A nutrunner's output shaft turns and also slides 25 mm up and down. This bearing guides it at the lower end of the nose. Heights are from the top of the bore that it sits in.

- Bore in the stainless nose cap: 19 mm, 12 mm deep, with a shaft seal directly below. Above it the recess is 23 mm wide.
- Shaft: 16.96 mm, hardened and ground.
- A 22 mm collar on the shaft comes to rest 1 mm up, pushed down by a spring with 10 N.
- Side load from the socket: up to 620 N.
- Turns at up to 700 rpm.
- 20 a year, greased.

Turning and sliding together rule out an ordinary ball bearing, and a plain bush fits the narrow space. Phosphor bronze runs well on a hardened shaft.

The bush is 11 mm long, which leaves 1 mm free above the seal. The side load spreads to 620 / (17 x 11) = 3.3 MPa, low for bronze.

A 1 mm flange, 22.5 mm across, gives the shaft's collar a bronze face to land on, and stops the bush from being pushed through toward the seal.

The outside is 19.05 mm, so it presses into the 19 mm bore with 0.05 mm of grip. Pressing closes the inside too. I therefore turn the bore to 17.05 mm, and it ends at about 17.00, or 0.04 mm over the shaft. Bore and seat are cut in one chucking to keep them on one axis.

The model, in build123d:

```python
"""Guide bush. z = 0 is under its flange. Pressing it in closes the bore to its running size."""

from itertools import accumulate
from build123d import *

EDGE = 0.5  # chamfers where no other size is given; this bush has 0.3
BUSH_GRIP = 0.05
GUIDE_D, GUIDE_L, GUIDE_FLANGE_T = 19, 11, 1
OUTPUT_D = 17
OUTPUT_COLLAR = 22


def outline(points):
    face = Face(Wire.make_polygon([Vector(p) for p in points]))
    return face if face.normal_at().Z > 0 else -face


def half_section(outside, inside=(), edge=EDGE, start=0):
    """Half of a turned piece from its steps (diameter, length), listed from z = start upward. Edges are chamfered, but for those of grooves."""
    def side(steps, inner):
        levels, points = list(accumulate((length for _, length in steps), initial=start)), []
        for k, (d, length) in enumerate(steps):
            sunk = 0 < k < len(steps) - 1 and length < 4 and all((d - steps[j][0]) * inner > 0 for j in (k - 1, k + 1))
            points += [(d / 2, levels[k], sunk), (d / 2, levels[k + 1], sunk)]
        return points

    rim = side(outside, -1)
    rim += side(inside or [(0, rim[-1][1] - start)], 1)[::-1]
    points = []
    for before, here, after in zip(rim[-1:] + rim, rim, rim[1:] + rim[:1]):
        a, b = Vector(before[:2]) - Vector(here[:2]), Vector(after[:2]) - Vector(here[:2])
        cut = min(edge, 0.4 * a.length, 0.4 * b.length)
        if b.cross(a).Z > 0 and here[0] and cut >= 0.3 and not (before[2] or after[2]):
            points += [Vector(here[:2]) + a.normalized() * cut, Vector(here[:2]) + b.normalized() * cut]
        else:
            points.append(Vector(here[:2]))
    return lathe_section(*points)


def lathe_section(*points):
    """Half of a round piece from its points (radius, z)."""
    return Plane.XZ * outline(points)


with BuildPart() as bush:
    revolve(half_section([(GUIDE_D + BUSH_GRIP, GUIDE_L), (OUTPUT_COLLAR + 0.5, GUIDE_FLANGE_T)],
                         [(OUTPUT_D + BUSH_GRIP, GUIDE_L + GUIDE_FLANGE_T)], 0.3, -GUIDE_L))

result = bush.part
```
